- Holds a robot's battery up under its chassis plate, and comes off downward to change it.
- Battery: 100 mm across, 150 mm along, 80 mm high, 2.4 kg. A 6 mm foam pad lies between it and the plate and should be squeezed by about 2 mm.
- Datum: plate underside, at the battery's centre. Threads in the plate, M4 and 5 mm deep, at (±42, ±91).
- Room: 118 mm across, between the suspension's parts; 204 mm along, between swivelling castors; 93 mm down, which leaves 30 mm over the floor.
- Load: battery weight, three times over on sills: about 70 N. The robot also travels lying in a van.
- Wet floors below.
- 2,000 a year.

Seventy newtons is little, but the part hangs close to a wet floor, so it is a pan of 2 mm DC01 steel, zinc plated. Laser cutting and bending need no tool of their own at 2,000 a year.

The depth follows from the stack: 4 mm of squeezed pad, 80 mm of battery and 2 mm of floor make 86 mm, 37 mm above the ground. The foam then holds the battery without a strap.

The end walls run up to flanges that reach 100 mm from the middle and take four M4 screws. The side walls are only 50 mm high, enough to keep the battery from sliding out sideways. The walls stand 1.5 mm off the battery all round. The corners stay open, so the blank folds without welding, and water drains.

CAD program (CadQuery, mm):

```python
"""Battery door. The pan that holds the battery against its pad under the chassis plate. Its origin is on the plate's underside, at the battery's centre, and z points down."""

import cadquery as cq

CLEAR = {3: 3.4, 3.5: 3.9, 4: 4.5, 5: 5.5, 6: 6.6, 8: 9}  # ISO 273 clearance holes
SHEET = 2  # the door's sheet, bent to a radius of its thickness
BATTERY = (100, 150, 80)
BOX_H = 86
BOX_FLANGE = 100
BOX_WALL = 50

DOOR_SCREWS = (84, 182)  # spacing across and along

BOX_SIDE, BOX_END = (size / 2 + 1.5 + SHEET / 2 for size in BATTERY[:2])  # middles of the walls round the battery


def mirrored(points):
    """A closed outline's points, from those of its right half."""
    return points + [(-x, y) for x, y in reversed(points)]


# The floor, end walls and flanges
inner, outer = BOX_END - SHEET / 2, BOX_END + SHEET / 2
ends = (
    cq.Workplane("YZ")
    .polyline(mirrored([
        (inner, BOX_H - SHEET),
        (inner, 0),
        (BOX_FLANGE, 0),
        (BOX_FLANGE, SHEET),
        (outer, SHEET),
        (outer, BOX_H),
    ]))
    .close()
    .extrude(BOX_SIDE - 1.5 * SHEET, both=True)
    .edges("|X and (not (<Z or >Z or <Y or >Y))")
    .fillet(SHEET)
    .edges("|X and (<Z or >Z) and (not (<Y or >Y))")
    .fillet(2 * SHEET)
)

screw_holes = (
    cq.Workplane("XY")
    .rarray(*DOOR_SCREWS, 2, 2)
    .circle(CLEAR[4] / 2)
    .extrude(SHEET)
)

# The floor and side walls
inner, outer = BOX_SIDE - SHEET / 2, BOX_SIDE + SHEET / 2
sides = (
    cq.Workplane("XZ")
    .polyline(mirrored([
        (inner, BOX_H - SHEET),
        (inner, BOX_H - BOX_WALL),
        (outer, BOX_H - BOX_WALL),
        (outer, BOX_H),
    ]))
    .close()
    .extrude(BOX_END - 2 * SHEET, both=True)
    .edges("|Y and (not (<Z or >Z))")
    .fillet(SHEET)
    .edges("|Y and >Z")
    .fillet(2 * SHEET)
)

door = ends.cut(screw_holes).union(sides)

result = door
```
